Six links a year, please, each joining a crank's fork to a ball stud, with 48 mm between the pin's axis and the ball's centre.

At the fork the gap is 11 mm. A brass sleeve, 7.07 mm in diameter, is pressed through the link and turns on the pin; its flange bears on the link 3 mm from the fork's middle plane. The fork leaves 9 mm of radius round the pin. Further out, stay within 7 mm of the line from pin to ball on either side, because the hinge folds to 130 degrees from straight.

The stud's shoulder is 11 mm from the ball's centre and 5 mm across. Behind it is an M3 thread 8 mm long, which must not work loose.

The link carries 100 N along its length, and 10 N at the ball in the direction of the pin. Keep it light; it runs dry.

I mill the link from 6 mm acetal, which puts its face where the sleeve's flange bears. Acetal springs back behind the tap and so grips the stud without glue or a lock nut.

The eye has a radius of 8 mm, 1 mm inside the fork's limit, and a reamed 7 mm hole for the sleeve, chamfered on the side where that enters. The sideways load bends it most across this hole: 10 N × 48 mm over a net 9 × 6 mm section gives 9 MPa, far below what acetal bears.

From the eye the flanks taper to 6 mm at the stud, where bending is least. The end lies 37 mm from the pin, so the shoulder meets it at the right length. The end section of 6 × 6 mm less the thread carries 100 N at 3.5 MPa. The M3 thread is 9 mm deep, so the shoulder seats first.

The part in build123d (millimetres):

```python
"""Long coupler."""

from types import SimpleNamespace as Sizes
from build123d import *

STANDARD = Sizes(
    name="Standard", stall=3.0, speed=300, amps=3.4, grams=58, fuse=4, wire_d=1.2, coupling="Power",
    case_l=40, case_w=20, shaft_in=10, case_top=16, case_bottom=53, gear_boss_d=16, gear_boss_z=14.5,
    lug_z=26, lug_t=2.5, lug_l=54, lug_pitch=48, lug_rows=(-5, 5), lug_screw=(2.9, 9.5), spline_d=6, spline_z=9,
    horn_d=20, horn_t=3.5, horn_hub_d=9.5, pilot_d=8, pilot_h=1.5, centre_screw=(3, 8), horn_circle=14, horn_holes=4, crank_screw=(2.5, 16),
    bracket_w=18, foot=13, wall=3, pad=8, relief=4, relief_l=11, feet=(33, 48), foot_screw=5, insert=(6.4, 5.8), peg_hole=5,
    hub_r=11, hub_w=15, knee_r=9, fork_w=20, fork_gap=11, eye_r=8, coupler_t=6, coupler_w=11,
    pin=(3, 20), sleeve_d=7, flange_d=8.5, bush_d=5.5, button_d=12, button_h=3.5, press=0.07, punch_d=1.6, fork_lead=1, bore_lead=0.4,
    ball_d=8, neck_d=2.6, collar_d=5, stud_l=11, thread_d=3, thread_l=8, key=2, key_hole=2.5,
    seat_l=28, seat_w=19, seat_h=8.5, ball_z=5.5, mouth_shift=2.5, seat_pitch=20, seat_screw=(3, 12), cup_h=3.2, spigot_d=5, notch_w=5, notch_z=2)
LONG_LINKS = Sizes(name="Long", size=STANDARD, crank=38, coupler=48)
PITCH = {2: 0.4, 2.5: 0.45, 3: 0.5, 4: 0.7, 5: 0.8, 6: 1, 8: 1.25}
TAP_ROOM = 2


def flank(links):
    """Ends of a coupler's flank, at the eye and at the stud."""
    s = links.size
    return Vector(0, s.coupler_w / 2 + 1), Vector(links.coupler - s.stud_l, s.coupler_t / 2)


def tapped_hole(d, thread, depth):
    """What a blind tapped hole takes away, from z = 0 down."""
    core = (d - PITCH[d]) / 2
    with BuildPart() as hole:
        with BuildSketch(Plane.XZ):
            Polygon((0, 0), (0, -depth - 0.6 * core), (core, -depth), (core, -thread), (d / 2, -thread), (d / 2, 0), align=None)
        revolve(axis=Axis.Z)
    return hole.part


links = LONG_LINKS

s, (eye, tip) = links.size, flank(links)
with BuildPart() as part:
    with BuildSketch() as outline:
        Circle(s.eye_r)
        Polygon((eye.X, -eye.Y), (tip.X, -tip.Y), tip, eye, align=None)
        fillet([v for v in outline.vertices() if 0 < v.X < s.eye_r and abs(v.Y) > 1], s.eye_r / 2)
    extrude(amount=s.coupler_t / 2, both=True)
    with Locations(Pos(0, 0, -s.coupler_t / 2) * Rot(180, 0, 0)):
        CounterSinkHole(s.sleeve_d / 2, s.sleeve_d / 2 + 0.3, counter_sink_angle=90)
    with Locations(Pos(tip.X, 0) * Rot(0, 90, 0)):
        add(tapped_hole(s.thread_d, s.thread_l + 1, s.thread_l + 1 + TAP_ROOM), mode=Mode.SUBTRACT)

result = part.part
```
